Background: a motor pinion drives three crankshafts in a precision reducer, each through one of these gears.
- Pinion: 15 teeth, module 1.25, 20 degrees, unshifted, tips at 20.8 mm. Centre distance 41 mm, reduction 3.2 : 1.
- The three shafts stand 71 mm apart, with their gears in one plane.
- Shaft end: nine-tooth spline, module 1.25, 25 degrees, shift 0.8, 14 mm across. Its teeth are 0.02 mm thicker than standard, to press into standard spaces. One tooth is cut flat at 6.3 mm radius, to time the gear.
- Two circlips leave 7.1 mm along the shaft.
- The three gears must be identical, and fit with either face up.
- 7.7 N m at 600 rpm, 19 N m reversing at peak; oil or grease.
- Only slight backlash is allowed.
- 9,000 a year.

A reduction of 3.2 from 15 teeth fixes 48. Unshifted, the pair would run at 39.4 mm, so a profile shift of 1.48 moves it out to 41. The tips are 66 mm across, which leaves 5 mm between neighbouring gears and about 0.2 mm at the pinion's root. Thinning the teeth by 0.06 mm gives the running backlash.

The gear is 16MnCr5, turned from bar and hobbed, then case-hardened on a sizing plug that keeps the hub true. At 7 mm wide it has 0.1 mm between the circlips.

The hub's spline is broached first, and the teeth are then hobbed on an arbor that locates in it. One of its nine spaces is shallow, at 6.4 mm radius, and only the shaft's flattened tooth enters there. That space points at the middle of a gear tooth, so the gear is symmetrical about it and works either way up.

The model, in FreeCAD:

```python
"""Spur gear. The hub's master space points to +x, in line with a tooth, so that either face may lie up."""

import math
import FreeCAD as App
import Part
from FreeCAD import Vector

MODULE, GEAR_TEETH, GEAR_SHIFT, GEAR_BACKLASH = 1.25, 48, 1.48, 0.06
GEAR_D = 66
GEAR_W = 7
GEAR_CHAMFER = 0.3
SPLINE_MODULE, SPLINE_TEETH, SPLINE_ANGLE, SPLINE_SHIFT, SPLINE_D = 1.25, 9, 25, 0.8, 14  # stub teeth on a thick core
HUB_MINOR_D = 11.5
HUB_MAJOR_D = 14.2
MASTER_R = 6.3
HUB_MASTER_R = MASTER_R + (HUB_MAJOR_D - SPLINE_D) / 2
AXIS = Vector(0, 0, 1)


def polar(radius, angle):
    return Vector(radius * math.cos(math.radians(angle)), radius * math.sin(math.radians(angle)), 0)


def flank(module, teeth, angle, shift, thinner, low_d, high_d):
    """An involute flank from low_d to high_d, as (radius, degrees from the tooth's middle)."""
    alpha = math.radians(angle)
    base = module * teeth / 2 * math.cos(alpha)
    half = (math.pi / 2 + 2 * shift * math.tan(alpha) - thinner / module) / teeth + math.tan(alpha) - alpha
    first, last = (math.sqrt((d / 2 / base) ** 2 - 1) for d in (low_d, high_d))
    rolls = [first + (last - first) * k / 5 for k in range(6)]
    return [(base * math.hypot(1, roll), math.degrees(half - roll + math.atan(roll))) for roll in rolls]


def spline(points):
    curve = Part.BSplineCurve()
    curve.interpolate(points)
    return curve.toShape()


def repeated(line, count):
    """The outline that a tooth gives, taken count times round the axis."""
    edges = [edge.rotated(Vector(), AXIS, 360 * k / count) for k in range(count) for edge in line]
    return Part.Face(Part.Wire(edges))


def toothed(teeth, points):
    """A wheel's outline from one flank, with a tooth on +x."""
    (root, foot), (tip, land), pitch = points[0], points[-1], 360 / teeth
    tooth = [
        spline([polar(r, -off) for r, off in points]),
        Part.Arc(polar(tip, -land), polar(tip, 0), polar(tip, land)).toShape(),
        spline([polar(r, off) for r, off in reversed(points)]),
        Part.Arc(polar(root, foot), polar(root, pitch / 2), polar(root, pitch - foot)).toShape(),
    ]
    return repeated(tooth, teeth)


GEAR_FLANK = flank(MODULE, GEAR_TEETH, 20, GEAR_SHIFT, GEAR_BACKLASH, MODULE * (GEAR_TEETH - 2.5 + 2 * GEAR_SHIFT), GEAR_D + GEAR_CHAMFER)
HUB_FLANK = flank(SPLINE_MODULE, SPLINE_TEETH, SPLINE_ANGLE, SPLINE_SHIFT, 0, HUB_MINOR_D - GEAR_CHAMFER, HUB_MAJOR_D)

teeth, spaces = toothed(GEAR_TEETH, GEAR_FLANK), toothed(SPLINE_TEETH, HUB_FLANK)

gear = Part.makeCylinder(GEAR_D / 2, GEAR_W).cut(Part.makeCylinder(HUB_MINOR_D / 2, GEAR_W))
gear = gear.makeChamfer(GEAR_CHAMFER, [e for e in gear.Edges if isinstance(e.Curve, Part.Circle)])
gear = gear.rotated(Vector(), AXIS, 180 / GEAR_TEETH)  # the seams fall between teeth, where they are cut away
gear = gear.common(teeth.extrude(AXIS * GEAR_W))

master = Part.makeBox(SPLINE_D, SPLINE_D, GEAR_W, Vector(HUB_MASTER_R, -SPLINE_D / 2, 0))
gear = gear.cut(spaces.extrude(AXIS * GEAR_W).cut(master))

result = gear
Part.show(result)
```
